- Joins a flat servo motor to a strain-wave gear unit in a camera head, and keeps the two in line.
- Datum: the gear unit's rear face, 79 mm in diameter.
- Gear unit: centring spigot 48 x 1.8 mm, and six through holes for M4 on a 71 mm circle, the first at 30°. Its 18 mm input hub stands 8.5 mm out behind the face and ends 8 mm in front of it.
- The hub's M3 set screw lies 6 mm behind the face and is tightened from the side once all is together.
- Motor: body 60 mm, pilot 24 x 3 mm, three M3 threads on a 35 mm circle, 8 mm shaft 20 mm long. Weight 0.6 kg.
- Room: an 84 mm bore, to 22 mm behind the datum.
- 20 a year.

Alignment comes first, so this is a turned 6061 ring with its 48 mm register and 24 mm bore cut in one chucking.

Its thickness follows from what meets inside it. The hub takes 8.5 mm and the motor's pilot 3 mm. With 12 mm they stay 0.5 mm apart, and the 20 mm shaft then ends level with the far end of the hub.

The motor goes on first, with three M3 screws sunk in the floor of the 2 mm deep register, where they don't touch the gear unit. Six long M4 screws then pass through ring and gear unit together. Their 7 mm heads on the 71 mm circle clear the motor's body by 2 mm.

A 4.5 mm hole from the side, 6 mm from the front face, lets a key reach the set screw. It lies midway between two of the M4 holes.

The outside is 79 mm, like the gear unit, and clears the bore by 2.5 mm.

CAD program (OpenSCAD, mm):

```openscad
// Motor adapter.

$fn = 96;

CLEAR = [[3, 3.4], [4, 4.5], [5, 5.5], [6, 6.6], [8, 9]];
SUNK_HEAD = 2.24;  // ISO 10642 head, in diameters
LEAD_IN = 0.5;
UNIT_D = 79;
UNIT_PCD = 71;
UNIT_SPIGOT_D = 48;
PILOT_H = 2;
ADAPTER_T = 12;
ADAPTER_BORE = 24;
HEAD_MOTOR_PCD = 35;
WAVE_SCREW_Z = 6;
eps = 0.01;

function clearance(m) = lookup(m, CLEAR);

module polar(angle, r, z = 0) {
    rotate([0, 0, angle]) translate([r, 0, z]) children();
}

module hole_circle(d, count, start = 0, z = 0) {
    for (k = [0 : count - 1])
        polar(start + 360 * k / count, d / 2, z) children();
}

// An upright face at radius r that looks away from the axis
module outward(angle, r, z) {
    polar(angle, r, z) rotate([0, 90, 0]) children();
}

module drill(d, depth) {
    translate([0, 0, -depth]) cylinder(d = d, h = depth + eps);
}

// A cone of 90 degrees, from d on the face down to inner_d
module sink(d, inner_d) {
    depth = (d - inner_d) / 2;
    translate([0, 0, -depth])
        cylinder(r1 = inner_d / 2, r2 = d / 2 + eps, h = depth + eps);
}

module countersink(m, depth) {
    drill(clearance(m), depth);
    sink(SUNK_HEAD * m, clearance(m));
}

module adapter_body() {
    c = LEAD_IN;
    rotate_extrude($fn = 192)
        polygon([
            [ADAPTER_BORE / 2, -ADAPTER_T + c],
            [ADAPTER_BORE / 2 + c, -ADAPTER_T],
            [UNIT_D / 2 - c, -ADAPTER_T],
            [UNIT_D / 2, -ADAPTER_T + c],
            [UNIT_D / 2, -c],
            [UNIT_D / 2 - c, 0],
            [UNIT_SPIGOT_D / 2 + c, 0],
            [UNIT_SPIGOT_D / 2, -c],
            [UNIT_SPIGOT_D / 2, -PILOT_H],
            [ADAPTER_BORE / 2, -PILOT_H]
        ]);
}

// Between strain wave unit and motor; the radial hole lets the key reach the wave generator
module motor_adapter() {
    difference() {
        adapter_body();
        hole_circle(UNIT_PCD, 6, 30) drill(clearance(4), ADAPTER_T + eps);
        hole_circle(HEAD_MOTOR_PCD, 3, 60, -PILOT_H) countersink(3, ADAPTER_T);
        outward(0, UNIT_D / 2, -WAVE_SCREW_Z) drill(clearance(4), UNIT_D / 2);
    }
}

motor_adapter();
```
